The narrow front door of a vending kiosk has a flat face sheet. Its top and hinge side still need a closed edge, which also carries the hinges.

- Datum: the door's front plane, the hinge-side edge and the lower edge of the face sheet.
- Face sheet: steel, 1.5 mm thick, 255.5 mm wide, 771 mm high, with a 70 mm outer radius at the upper hinge-side corner. The new edge follows this outline flush.
- The sheet's free side and foot are already folded back to 38 mm. The width and height above are those of its flat part; the flanges' inner faces lie 1.5 mm outside it, past bends of 1.5 mm inside radius.
- Two steel hinge lugs, 5 mm thick, meet its inner side at heights 159 to 164 and 649 to 654 mm. Each touches over about 30 mm of depth.
- Hinge axis: 8.5 mm in from the edge and 30 mm behind the front plane.
- The cabinet's front stands 42 mm behind the front plane. The door opens 102 degrees and must not touch it.
- The door weighs about 4 kg. It is a visible surface, indoors.
- 200 a year.

The swing decides how deep this edge may be. Its rear outer corner turns about the hinge axis. At 38 mm behind the front plane that corner is √(8.5² + 8²) = 11.7 mm from the axis, so it swings back to 41.7 mm and just clears the cabinet at 42. One millimetre deeper and it would hit.

The piece is therefore a strip 36.5 mm wide, standing on the back of the 1.5 mm face sheet. I use the same 1.5 mm DC01, because equal thicknesses weld with little distortion and the seam can be dressed flush.

One strip runs up the hinge side and across the top. It is rolled to 68.5 mm inside radius at the corner, so there is no joint where the eye falls. Each end stops 1.5 mm short of the folded flange, to clear its inside bend; that slit must be filled with weld and dressed, or the edge is not closed. The lugs are welded to its inner side; 4 kg on two lugs 490 mm apart loads it very little. It is powder coated with the door.

CAD program (FreeCAD, mm):

```python
"""Gift door rim: the edge strip of the narrow front door, drawn where it stands in the kiosk.

The hinge-side edge is x = 1160, the door's front plane y = 0 and the face sheet's lower edge z = 1059; y runs back and z up.
"""

import math
import FreeCAD as App
import Part
from FreeCAD import Vector

WIDTH = 1160
HEIGHT = 1830
CORNER = 70
T = 1.5  # sheet of the door and of this strip
SPLIT, SEAM = 900, 1054.5  # where the doors meet
DOOR_D = 38
DOOR_GAP = 1.5


def make_gift_door_rim():
    left = SPLIT + DOOR_GAP + 2 * T
    bottom = SEAM + DOOR_GAP + 2 * T
    cx, cz = WIDTH - CORNER, HEIGHT - CORNER

    def bend(r):
        """The corner's arc of radius r, from the upright to the top."""
        d = r * math.sqrt(0.5)
        return Part.Arc(Vector(cx + r, T, cz), Vector(cx + d, T, cz + d), Vector(cx, T, cz + r)).toShape()

    def line(x1, z1, x2, z2):
        return Part.LineSegment(Vector(x1, T, z1), Vector(x2, T, z2)).toShape()

    section = Part.Wire([
        line(WIDTH, bottom, WIDTH, cz),
        bend(CORNER),
        line(cx, HEIGHT, left, HEIGHT),
        line(left, HEIGHT, left, HEIGHT - T),
        line(left, HEIGHT - T, cx, HEIGHT - T),
        bend(CORNER - T),
        line(WIDTH - T, cz, WIDTH - T, bottom),
        line(WIDTH - T, bottom, WIDTH, bottom),
    ])
    return Part.Face(section).extrude(Vector(0, DOOR_D - T, 0))


result = make_gift_door_rim()
Part.show(result)
```
